- Closes the upper or the lower half of a mechanism box behind a patient's pelvis and keeps fingers and clothes out. The same piece serves both halves: 200 a year.
- Datum: the box's middle, at half height, on its front face.
- Two end plates, 12 mm thick, have their outer faces 285 mm to each side. They are 161 mm high, with 25 mm bevels at the front corners.
- Each end plate has M4 threads at mid thickness: in the top and bottom edges 70 mm back, and in the front edge 26 mm above and below the middle.
- The box's back plate ends 104 mm back.
- Through the front pass a fixed 12 mm rib in the middle and two arms 20 mm wide, all 80 mm high. The arms' centres slide between 184.5 and 244.5 mm from the middle. Each has an opening at half height, from side to side, that runs on through the front: 32 mm high in the rib and 46 mm in the arms.
- No load but knocks and wiping.

Rib and arms come out through the front, so a one-piece cover could never be put on. Split at half height, each half slips on from above or below, with its notches open at the split.

The cover is 1.2 mm 5052 sheet, cut by laser and bent twice to follow the end plates' bevel. It is 570 mm wide, flush with their outer faces, and reaches back over the back plate. The bevel also stiffens the long front edge, where only a narrow strip stays above the notches.

Each arm's notch is 84 mm wide: 60 mm of travel, 20 mm of arm and 2 mm free at either end. The rib gets 14 mm. All are cut to 42 mm from the middle, 2 mm beyond the arms. Four 4.5 mm holes meet the end plates' threads. Each edge stops 0.4 mm short of the split, so the coated halves don't rub. Powder coating stands up to the wiping.

The cover alone does not keep fingers out. With an arm at one end of its travel, 62 mm of its notch stand open beside it, 84 mm high over both halves, and the arm can close that gap to 2 mm on a finger. Fingers also get in through the openings in the rib and the arms. What closes the notches has to move with the arms, so three things are asked of the designers of the arms, the end plates and the rib. On the inner side of each arm, a plate 90 mm high is screwed to the arm behind the front and reaches 70 mm towards the rib, 8 mm past the notch when the arm is outermost. On the outer side a folding fabric bellows, also behind the front and 90 mm high, joins the arm to the end plate, drawing out to 80 mm and folding into 18 mm, which is the room between the outermost arm and the end plate. Its folds are stiffened, and two 5 mm steel rods close behind them, 32 mm above and below the middle, keep a finger from pushing it in. The rods are fixed in the end plate and stand 100 mm out of it, and the arm slides along them. A plastic plug fills each opening where it passes the front. The cover is drawn to suit: plates and bellows overlap its notches by 3 mm above and below. It must not go into use without all three: the plates, the bellows and the plugs.

The model, in OpenSCAD:

```openscad
// Pelvis cover, drawn as the upper half; notched for the rib and the travel of the arms.
//
// X runs across the box, Y backward and Z up. The origin lies at half height, 132 mm behind the box's front face.

$fn = 96;
eps = 0.1;

SKIN = 1.2;
CAR_H = 161;
CAR_X = 273;
END_T = 12;
CAR_FRONT = -132;
CAR_BEVEL = 25;
PLATE_Y = -28;
COVER_SCREW_Y = -62;
COVER_SCREW_Z = 26;
WIDTH_IN = -23;
WIDTH_OUT = 37;
SLIDER_X = 207.5;
ARM_T = 20;
ARM_H = 80;
SPINE_T = 12;
CLEAR_4 = 4.5;

SKIN_R = 1.5 * SKIN;
COVER_Z = (CAR_H + SKIN) / 2;
COVER_Y = CAR_FRONT - SKIN / 2;
COVER_BEVEL = CAR_BEVEL + 0.2;
COVER_END_Z = 0.4;

notch = ARM_H / 2 + 2;

// Centres of the two 45 degree bends, as (y, z)
setback = SKIN_R * tan(45 / 2);
TOP_BEND = [COVER_Y + COVER_BEVEL + setback, COVER_Z - SKIN_R];
FRONT_BEND = [COVER_Y + SKIN_R, COVER_Z - COVER_BEVEL - setback];

function arc(centre, r, start, end, steps = 12) =
    [for (i = [0:steps])
        let (a = start + (end - start) * i / steps)
        centre + r * [cos(a), sin(a)]];

// One face of the sheet, from the plate to the lower edge, with its bend radius
function face_line(r) = concat(
    [[PLATE_Y, TOP_BEND[1] + r]],
    arc(TOP_BEND, r, 90, 135),
    arc(FRONT_BEND, r, 135, 180),
    [[FRONT_BEND[0] - r, COVER_END_Z]]
);

function reversed(points) = [for (i = [len(points) - 1:-1:0]) points[i]];

// The section of the bent sheet
module strip() {
    polygon(concat(
        face_line(SKIN_R + SKIN / 2),
        reversed(face_line(SKIN_R - SKIN / 2))
    ));
}

module block(xs, ys, zs) {
    translate([xs[0], ys[0], zs[0]])
        cube([xs[1] - xs[0], ys[1] - ys[0], zs[1] - zs[0]]);
}

difference() {
    rotate([90, 0, 90])
        linear_extrude(height = 2 * (CAR_X + END_T), center = true)
            strip();

    // Notch for the rib
    block([-SPINE_T / 2 - 1, SPINE_T / 2 + 1], [CAR_FRONT - 5, CAR_FRONT + 5], [0, notch]);

    for (side = [0, 1]) mirror([side, 0, 0]) {
        // Travel of the arm
        block([SLIDER_X + WIDTH_IN - ARM_T / 2 - 2, SLIDER_X + WIDTH_OUT + ARM_T / 2 + 2],
              [CAR_FRONT - 5, CAR_FRONT + 5], [0, notch]);

        // Cover screws
        translate([CAR_X + END_T / 2, COVER_SCREW_Y, CAR_H / 2 - eps])
            cylinder(d = CLEAR_4, h = SKIN + 2 * eps);
        translate([CAR_X + END_T / 2, CAR_FRONT + eps, COVER_SCREW_Z])
            rotate([90, 0, 0])
                cylinder(d = CLEAR_4, h = SKIN + 2 * eps);
    }
}
```
